Sheets of this shape are stacked to about 10 mm to form the stator of a small outer-rotor motor; 84,000 sheets are needed a year. The stack slides onto a post 22.9 mm across with a flat 10.95 mm from the axis, which must also fix its angle. Around it turn 28 magnet poles on a 43.6 mm inside diameter, at up to 2,080 rpm. The sheets carry 24 coils, each of 20 turns of 0.375 mm wire, wound through the slots from outside.

Fourteen pole pairs at 2,080 rpm turn the field at 485 Hz, so the core must be thin insulated sheet. I take 0.35 mm electrical steel; 28 sheets make 9.8 mm. Thinner sheet would lose less but need more pieces. At this number a progressive die pays.

The outside is 43 mm, for a 0.3 mm air gap. The 24 teeth are 2 mm wide with parallel sides. The ring behind them is 1.5 mm, more than enough for the half of a tooth's flux that turns each way.

A slot has about 18.7 mm² for 4.4 mm² of copper, which leaves room for liner and winding needle. Its 1.4 mm mouth passes the wire, and the tooth tips spread to guide flux. The 23 mm bore has a flat 11 mm from the axis, so the sheets stack in line and fit the post one way.

The part in FreeCAD (millimetres):

```python
"""Stator lamination."""

import math

import FreeCAD as App
import Part
from FreeCAD import Vector

STATOR_D = 43
STATOR_BORE = 23
SLOTS = 24
LAMINATION_T = 0.35
STATOR_FLAT = 11
YOKE_R, TOOTH_W, TOOTH_END_R, SHOE_R, SLOT_OPENING, SLOT_CORNER = 13, 2, 20.45, 20.9, 1.4, 0.3

Z = Vector(0, 0, 1)


def rounded(corners):
    """A face through corners (x, y, radius)."""
    points = [Vector(x, y, 0) for x, y, _ in corners]
    ends = []  # where the outline reaches and leaves each corner
    arcs = []
    for i, (x, y, radius) in enumerate(corners):
        p = points[i]
        if not radius:
            ends.append((p, p))
            arcs.append(None)
            continue
        back = (points[i - 1] - p).normalize()
        ahead = (points[(i + 1) % len(points)] - p).normalize()
        half_angle = back.getAngle(ahead) / 2
        length = radius / math.tan(half_angle)
        start, end = p + back * length, p + ahead * length
        middle = p + (back + ahead).normalize() * (radius / math.sin(half_angle) - radius)
        ends.append((start, end))
        arcs.append(Part.Arc(start, middle, end).toShape())
    edges = []
    for i, arc in enumerate(arcs):
        edges.append(Part.LineSegment(ends[i - 1][1], ends[i][0]).toShape())
        if arc:
            edges.append(arc)
    return Part.Face(Part.Wire(edges))


def both_halves(half):
    """Corners of an outline that is symmetric about x, counter-clockwise."""
    return [*[(x, -y, r) for x, y, r in half], *[c for c in half[::-1] if c[1]]]


def slot_corners():
    """Corners of the stator slot on +x, out to beyond the rim."""
    turn = App.Rotation(Z, 180 / SLOTS)
    sides = [turn.multVec(Vector(r, -TOOTH_W / 2, 0)) for r in (YOKE_R, TOOTH_END_R)]
    return both_halves([*[(p.x, p.y, SLOT_CORNER) for p in sides], (SHOE_R, SLOT_OPENING / 2, 0), (STATOR_D / 2 + 0.5, SLOT_OPENING / 2, 0)])


SLOT_ANGLES = [(k + 0.5) * 360 / SLOTS for k in range(SLOTS)]

slot = rounded(slot_corners()).extrude(Vector(0, 0, LAMINATION_T))
slots = [slot.rotated(Vector(0, 0, 0), Z, angle) for angle in SLOT_ANGLES]

# The bore has a flat on +x
bore = Part.makeCylinder(STATOR_BORE / 2, LAMINATION_T)
bore = bore.cut(Part.makeBox(YOKE_R - STATOR_FLAT, STATOR_BORE / 2, LAMINATION_T, Vector(STATOR_FLAT, -STATOR_BORE / 4, 0)))

# The seam of the rim lies in a slot opening
lamination = Part.makeCylinder(STATOR_D / 2, LAMINATION_T).rotated(Vector(0, 0, 0), Z, SLOT_ANGLES[0])
lamination = lamination.cut(bore).cut(slots)

result = lamination
Part.show(result)
```
